Subject: the short axle that carries a track's drive wheel and its gear. All positions run outward from the gear's inner face, in mm.

- Gear: 0 to 15.5, bore 20, key 6 × 6 × 14.
- Two ball bearings, 20 × 42 × 12: from 15.5 and from 31, with a loose spacer between their inner rings.
- Wheel hub: 43 to 65, bore 18, key 6 × 6 × 20.
- An M6 screw with a washer on the hub's end clamps the whole row together.
- Room inboard of the gear: 7 mm.

The peak torque from gear to hub is 20 N m, in both directions. A hard landing puts 490 N on the wheel, in line with 27. The hub end may meet water when the seal wears. We fit two to a robot and need 40 a year.

The end screw has to pull gear, bearings, spacer and hub against something. I give the axle a head, 26 mm across and 3 mm thick, behind the gear. From there it is 20 mm for gear and bearings and 18 mm for the hub.

Two lengths make the clamping work. The 20 mm part ends 0.5 mm short of the outer bearing's face, so the hub presses on the inner ring and not on the step. The axle itself ends 0.5 mm inside the hub, so the washer bears on the hub.

At 18 mm the peak torque makes 20 N m / 1145 mm³ = 17 MPa before the keyway. The short gear key is the tighter spot: 2000 N on 8 × 3.1 mm of its keyway's straight flank is 81 MPa. Stainless 303 takes both, turns well and doesn't rust at the seal.

The closed keyways are milled last and stay clear of the bearing seats. The M6 thread is 19 mm deep.

The model, in CadQuery:

```python
"""Rear axle. Z runs outward; the gear's inner face, the brief's zero, lies at Z = 132."""

from math import radians, tan
import cadquery as cq

SLIP = 0.04
GAP = 0.1
LEAD = 0.5
PITCH = {2.5: 0.45, 3: 0.5, 4: 0.7, 5: 0.8, 6: 1.0, 8: 1.25, 12: 1.75}
GEAR_Z = 132
REAR_BEARINGS = (147.5, 163)
REAR_BEARING = (20, 42, 12)
REAR_SHOULDER = REAR_BEARINGS[1] + REAR_BEARING[2]
REAR_END_D = 18
REAR_FACE = 202
REAR_KEY, REAR_KEY_Z, GEAR_KEY, GEAR_KEY_Z = (6, 6, 20), 185.2, (6, 6, 14), 140  # DIN 6885


def turned(points):
    """Revolves (radius, z) about Z."""
    return cq.Workplane("XZ").polyline(points).close().revolve(360, (0, 0), (0, 1))


def tapped(d, depth):
    """A blind metric thread, with its core hole and the drill's point."""
    core, end = d - PITCH[d], -depth
    floor = end - 2 * PITCH[d]
    return turned([
        (0, 0),
        (d / 2, 0),
        (d / 2, end),
        (core / 2, end),
        (core / 2, floor),
        (0, floor - core / 2 * tan(radians(20))),
    ])


def key_place(shaft, key, z):
    """On the floor of a shaft's keyway, which faces X."""
    return cq.Workplane("YZ", origin=(shaft / 2 - key[1] * 0.6, 0, z))


def shaft_keyway(at, key):
    return at.slot2D(key[2] + GAP, key[0], 90).extrude(key[1])


REAR_SEAT = REAR_FACE - 5
GEAR_KEY_AT, REAR_KEY_AT = key_place(REAR_BEARING[0], GEAR_KEY, GEAR_KEY_Z), key_place(REAR_END_D, REAR_KEY, REAR_KEY_Z)


def make_rear_axle():
    end = REAR_SEAT - 0.5
    shoulder = REAR_SHOULDER - LEAD
    collar_r, bearing_r, end_r = 26 / 2, REAR_BEARING[0] / 2, (REAR_END_D - SLIP) / 2
    return (
        turned([
            (0, GEAR_Z - 3),
            (collar_r - LEAD, GEAR_Z - 3),
            (collar_r, GEAR_Z - 3 + LEAD),
            (collar_r, GEAR_Z),
            (bearing_r, GEAR_Z),
            (bearing_r, shoulder - 0.3),
            (bearing_r - 0.3, shoulder),
            (end_r, shoulder),
            (end_r, end - LEAD),
            (end_r - LEAD, end),
            (0, end),
        ])
        .cut(shaft_keyway(GEAR_KEY_AT, GEAR_KEY))
        .cut(shaft_keyway(REAR_KEY_AT, REAR_KEY))
        .cut(tapped(6, 19).translate((0, 0, end)))
    )


result = make_rear_axle()
```
